This upright guides the lifting carriage of a robot arm, and stands 1,410 mm tall between two plates, each with four M6 screws on a 106 × 26 mm rectangle. Measured from its foot, the front face takes two rails 80 mm apart (M4 at 60 mm pitch from 248 to 1,328 mm), M6 stops on the middle line at 286 and 1,286 mm and under each rail at 207.5 mm, and a belt idler on two M6 screws 84 mm apart at 1,378 mm; hoops bear on the rear face, 40 mm behind, with M4 screws 50 mm apart at 108, 590 and 1,293 mm. Switches and a cable chain are screwed to the side faces, 120 mm apart, and five cables run up inside; the largest plug that must pass through a side face is a USB-C one, at most 12.35 × 6.5 mm. With the carriage's middle up to 1,236 mm above the foot, the arm loads the mast with 100 N m in the plane of the front face, and its grip point lies 1.08 m out; 100 a year, indoors.

Nearly everything screws to four long parallel faces and cables need a duct, which points to a hollow extrusion. At 100 a year, some 140 m of profile, a die of our own pays, because it puts metal only where threads need it. The alloy is 6063-T6.

The side walls are 3 mm and the webs 2.2 mm. Under the rails, stops and idler the front web thickens to 6 mm lands, and under the hoops' screws the rear web is 5 mm. Each corner carries a 5 mm port, which is tapped M6 for the end screws.

The wide side resists the arm. Walls and webs alone give about 1.36 million mm⁴, so 100 N m turns the mast by 100,000 × 1,236 / (70,000 × 1.36 million) = 0.0013 rad, about 1.4 mm at the gripper.

After sawing, all cross holes are drilled and tapped in one jig. Cables leave through 14 mm holes in the sides.

The model, in CadQuery:

```python
"""Mast. About its own middle line; z = 0 is its foot."""

import cadquery as cq

DECK_Z = 272
SKIRT_T = 2
ARCH_Z = 160
CHASSIS_Z = ARCH_Z + SKIRT_T
CHASSIS_T = 6
CHASSIS_TOP = CHASSIS_Z + CHASSIS_T
TOP_Z = 1590
RIB_T = 8
RIB_ZS = (758, 1461)
RIB_SCREW_X = (-40, 10)
CAP_T = 4
TOP_PLATE_Z = TOP_Z - CAP_T - RIB_T
MAST_X, MAST_W, MAST_D, MAST_WALL, MAST_WEB, MAST_LAND = -15, 120, 40, 3, 2.2, 6
MAST_L, MAST_PORT, MAST_PORT_DEPTH = TOP_PLATE_Z - CHASSIS_TOP, (53, 13), 21
MAST_HOLE = 14
RAIL_X = 40
RAIL_Z = 386
RAIL_L = 1140
RAIL_PITCH = 60
RAIL_HOLES = 19
RAIL_SCREWS = [(RAIL_L - RAIL_PITCH * (RAIL_HOLES - 1)) / 2 + RAIL_PITCH * k for k in range(RAIL_HOLES)]
BLOCK_Z = 85
LIFT_TRAVEL = 900
IDLER_Z = 1546
BRIDGE_SCREW = 42
CLAMP = (36, 80, 20)
END_STOP_D = 20
SENSOR_SCREW = 5
SENSOR_OUT = 12
CHAIN_FIXED_Z = 860
SHOULDER = (46, 0, 1404)
PITCH = {2.5: 0.45, 3: 0.5, 4: 0.7, 5: 0.8, 6: 1}
LEFT, RIGHT, FRONT, REAR = 1, -1, 1, -1  # left and right along y, front and rear along x


def corners(x, y):
    return [(i * x, j * y) for i in (-1, 1) for j in (-1, 1)]


FLOOR_SCREW_Z = DECK_Z + RIB_T / 2
LIFT_LOW = SHOULDER[2] - LIFT_TRAVEL
END_STOPS = [(0, LIFT_LOW - CLAMP[1] / 2 - END_STOP_D / 2), (0, SHOULDER[2] + CLAMP[1] / 2 + END_STOP_D / 2),  # these meet the belt clamp
             *[(x, RAIL_Z - END_STOP_D / 2 - 0.5) for x in (-RAIL_X, RAIL_X)]]  # and these keep the blocks on the rails
SENSOR_ZS = (LIFT_LOW - BLOCK_Z - SENSOR_OUT, SHOULDER[2] + BLOCK_Z + SENSOR_OUT)
CHAIN_SCREW_ZS = (16, 26)
ARM_CABLE_Z, CAMERA_CABLE_Z, MATRIX_CABLE_Z, SENSOR_LEAD = CHAIN_FIXED_Z + 70, 1559, 1535, 24
MAST_HOLES = [(FRONT, z) for z in (ARM_CABLE_Z, CAMERA_CABLE_Z, MATRIX_CABLE_Z)] + [(REAR, z + SENSOR_LEAD) for z in SENSOR_ZS]  # for cables


def mast_profile():
    """Hollow extrusion with lands for the rails, the idler and the ribs, and a screw port in each corner."""
    void = (
        cq.Sketch()
        .rect(MAST_W - 2 * MAST_WALL, MAST_D - 2 * MAST_WEB)
        .push([(x, MAST_D / 2) for x in (-RAIL_X - 4, 0, RAIL_X + 4)])
        .rect(24, 2 * MAST_LAND, mode="s")
        .push([(x - MAST_X, -MAST_D / 2) for x in RIB_SCREW_X])
        .rect(8, 2 * (MAST_LAND - 1), mode="s")
        .push(corners(MAST_W / 2, MAST_D / 2))
        .rect(25, 25, mode="s")
        .reset()
        .vertices()
        .fillet(1.2)
    )
    return (
        cq.Workplane("XY")
        .box(MAST_W, MAST_D, MAST_L, centered=(True, True, False))
        .edges("|Z")
        .fillet(6)
        .cut(cq.Workplane("XY").placeSketch(void).extrude(MAST_L))
        .cut(ports(0, 6 - PITCH[6], MAST_L))
    )


def ports(z, d, depth):
    return cq.Workplane("XY", origin=(0, 0, z)).pushPoints(corners(*MAST_PORT)).circle(d / 2).extrude(depth)


def face_holes(way, points, d, depth):
    """Holes at (x, z) into the left or the right face."""
    plane = cq.Workplane("XZ", origin=(0, way * MAST_D / 2, -CHASSIS_TOP))
    return plane.pushPoints(points).circle(d / 2).extrude(way * depth)


def side_holes(way, zs, d, depth):
    """Holes on the middle line of the front or the rear side."""
    plane = cq.Workplane("YZ", origin=(way * MAST_W / 2, 0, -CHASSIS_TOP))
    return plane.pushPoints([(0, z) for z in zs]).circle(d / 2).extrude(-way * depth)


mast = (
    mast_profile()
    .cut(ports(0, 6, MAST_PORT_DEPTH))
    .cut(ports(MAST_L, 6, -MAST_PORT_DEPTH))
    .cut(face_holes(LEFT, [(x, RAIL_Z + z) for x in (-RAIL_X, RAIL_X) for z in RAIL_SCREWS], 4, MAST_LAND + 1))
    .cut(face_holes(LEFT, END_STOPS + [(x, IDLER_Z) for x in (-BRIDGE_SCREW, BRIDGE_SCREW)], 6, MAST_LAND + 1))
    .cut(face_holes(RIGHT, [(x - MAST_X, z) for x in RIB_SCREW_X for z in (FLOOR_SCREW_Z, *RIB_ZS)], 4, MAST_LAND))
    .cut(side_holes(REAR, [z + dz for z in SENSOR_ZS for dz in (-SENSOR_SCREW, SENSOR_SCREW)], 3, MAST_WALL + 1))
    .cut(side_holes(FRONT, [CHAIN_FIXED_Z + z for z in CHAIN_SCREW_ZS], 3, MAST_WALL + 1))
)
for way, z in MAST_HOLES:
    mast = mast.cut(side_holes(way, [z], MAST_HOLE, MAST_WALL + 1))

result = mast
```
